The forearm of a robot arm ends in a tube clamp, and the wrist servo must hang from it. Datum: the wrist axis and the servo's mid-plane; distances run back towards the elbow.

- Servo: 32 mm between its side faces, 24.7 mm high, its rear end at 35.1 mm. Screws for 2 mm tapping threads are at ±10.25 mm height, 29 mm back on the left and 32.75 mm on the right.
- Left face: a raised label, 14 mm high, from 12 to 33 mm.
- Right face: a motor cap, 17.8 mm high, from 17 to 30 mm.
- Clamp: 30 mm wide, its flat top 14 mm above the servo's centre, from 42 to 51.5 mm. Its upper side edges are rounded to 1.5 mm. Two M3 threads are at 46.7 mm, ±11.5 mm from the mid-plane.
- The hand's yoke swings past outside, 18.6 mm from the mid-plane and up to 27 mm from the axis.

The bracket carries 1.2 N m of bending.

A channel fits this job: a roof on the clamp and a wall down each side of the servo. I laser-cut it from 1.9 mm 5052 and fold it. The screw holes lie close to the folds, so they are drilled afterwards.

The walls' outer faces are 17.9 mm from the mid-plane, 0.7 mm inside the yoke. The screw heads stand further out, but they are beyond the yoke's 27 mm sweep.

Each wall is notched 14.8 mm high, on the left to pass the label, which leaves an ear for each screw. The right wall's ears stop 30.3 mm from the axis, just short of the motor cap. The two screws on a side are 20.5 mm apart, so 0.6 N m a side loads each with about 29 N.

The walls start 47.5 mm back and the clamp reaches in between them, which keeps the forearm short. The roof also has a 15 × 6 mm window.

The model, in build123d:

```python
"""Wrist bracket. y runs forward from the elbow axis, and the wrist axis is at y = 128, z = 0; x = 0 is the servo's mid-plane."""

from build123d import *

THICK = 1.9
BRACKET_R = THICK
CLEAR_M2 = 2.2
CLEAR_M3 = 3.2
FORE_L = 128
SERVO_W = 24.7
SERVO_FACE = 16
SERVO_FRONT_HOLES = [(x, y) for x in (8.3, 29) for y in (10.25, -10.25)]
SERVO_BACK_HOLES = [(x, y) for x in (8.3, 32.75) for y in (10.25, -10.25)]
LABEL_W = 14
TUBE_Z = 4
CLAMP_H = 10
CLAMP_SCREW = 11.5
CLAMP_Y = (22.2, 81.3)
ROOF = TUBE_Z + CLAMP_H
WALL_TOP = ROOF - BRACKET_R
ROOF_HALF = SERVO_FACE - BRACKET_R
WRIST_TAIL, WRIST_FOLD, WRIST_NOSE = 76.5, (80.5, 102.5), 104
WRIST_LEFT, WRIST_RIGHT = ([(FORE_L - x, y) for x, y in holes[2:]] for holes in (SERVO_FRONT_HOLES, SERVO_BACK_HOLES))


def rounded(corners):
    """A polygon whose corners (x, y, radius) are rounded."""
    with BuildSketch() as s:
        Polygon(*[c[:2] for c in corners], align=None)
        for x, y, *radius in corners:
            if radius:
                fillet(s.vertices().sort_by_distance((x, y, 0))[0], radius[0])
    return s.sketch


def both_sides(half):
    """The right half of an outline, continued by its mirror image."""
    return half + [(-c[0], *c[1:]) for c in reversed(half)]


def circles(points, diameter):
    with BuildSketch() as s:
        with Locations(*points):
            Circle(diameter / 2)
    return s.sketch


def fold(origin, along, outward, length, thickness, radius, angle=90):
    """A bend that starts at origin, the middle of its inner edge, and curls toward outward x along."""
    plane = Plane(origin, x_dir=along, z_dir=outward)
    with BuildPart() as p:
        with BuildSketch(plane):
            Rectangle(length, thickness, align=(Align.CENTER, Align.MAX))
        revolve(axis=Axis(plane.origin + plane.y_dir * radius, -plane.x_dir), revolution_arc=angle)
    return p.part


def channel(roof, span, left, right):
    """A servo bracket: the roof, with a wall folded down on each side over the span."""
    with BuildPart() as p:
        extrude(Plane.XY.offset(ROOF) * roof, THICK)
        for s, wall in ((-1, left), (1, right)):
            add(fold((s * ROOF_HALF, sum(span) / 2, ROOF), (0, -s, 0), (s, 0, 0), span[1] - span[0], THICK, BRACKET_R))
            extrude(Plane.YZ.offset(s * SERVO_FACE) * wall, THICK, dir=(s, 0, 0))
    return p.part


def clamp_holes(y):
    return [(-CLAMP_SCREW, y), (CLAMP_SCREW, y)]


def wrist_wall(ear_end, holes):
    low, notch = -SERVO_W / 2 - 0.5, LABEL_W / 2 + 0.4
    with BuildSketch() as s:
        add(rounded([(WRIST_FOLD[0], WALL_TOP), (82.5, 10), (82.5, -8, 2), (87, low, 2), (ear_end, low, 1.5), (ear_end, -notch), (93.5, -notch, 0.8), (93.5, notch, 0.8),
                     (ear_end, notch), *([(ear_end, 9.6), (WRIST_FOLD[1], 9.6)] if ear_end < WRIST_FOLD[1] else []), (WRIST_FOLD[1], WALL_TOP)]))
        add(circles(holes, CLEAR_M2), mode=Mode.SUBTRACT)
    return s.sketch


with BuildSketch() as roof:
    add(rounded(both_sides([(ROOF_HALF, WRIST_TAIL, 2), (ROOF_HALF, WRIST_NOSE, 1)])))
    with Locations((0, 87.5)):
        RectangleRounded(15, 6, 1, mode=Mode.SUBTRACT)
    add(circles(clamp_holes(CLAMP_Y[1]), CLEAR_M3), mode=Mode.SUBTRACT)
with BuildPart() as p:
    add(channel(roof.sketch, WRIST_FOLD, wrist_wall(WRIST_FOLD[1], WRIST_LEFT), wrist_wall(97.7, WRIST_RIGHT)))

result = p.part
```
